For a wooden toy car that children put together by hand: the shaft that joins a pair of wheels, two per car and 100,000 a year.

Measured from the car's centreline:
- It turns in 2.2 mm holes in two pine rails, whose outer faces are at 32.5 mm.
- Each wheel has a blind bore whose floor stops the shaft at 40 mm. The bore is 2.1 mm, with crush ribs inside on a 1.91 mm circle.
- On the rear shaft, a gear with the same bore is pushed by hand to the middle.
- Before it is fitted, the front shaft serves as a 2 mm gauge for the gear mesh.
- A child leaning on one side loads it with up to 50 N at the outer end of the rail's bearing, 0.3 mm inside the outer face. The middle of the tread is up to 5.8 mm further out.
- It is kept in cupboards and classrooms, sometimes damp.

The gauge's job and the bores fix the diameter at 2 mm, and the bore floors fix the length at 80 mm. What remains is the surface, the ends and the steel.

The wire stays plain, with no knurl. A knurl would scrape the pine holes, spoil the gauge and cut the ribs of the gear on its way to the middle. The ribs in the bores do the gripping.

Each end has a 0.3 mm chamfer. It brings the tip down to 1.4 mm, which enters the 1.91 mm rib circle easily and centres itself.

Bending is the doubtful point: 50 x 5.8 / 0.785 = 370 MPa with the whole load on one side. That is near the yield of drawn low-carbon wire, so it needs a test.

C10C wire is cut and pointed in one blow on a header, which suits 100,000 a year. Tumbling takes off the burrs, and nickel plating keeps rust away.

The model, in build123d:

```python
"""Axle."""

from build123d import *

AXLE_D = 2
AXLE_L = 80
AXLE_CHAMFER = 0.3

with BuildPart() as axle:
    Cylinder(AXLE_D / 2, AXLE_L)
    chamfer(axle.edges().filter_by(GeomType.CIRCLE), AXLE_CHAMFER)

result = axle.part
```
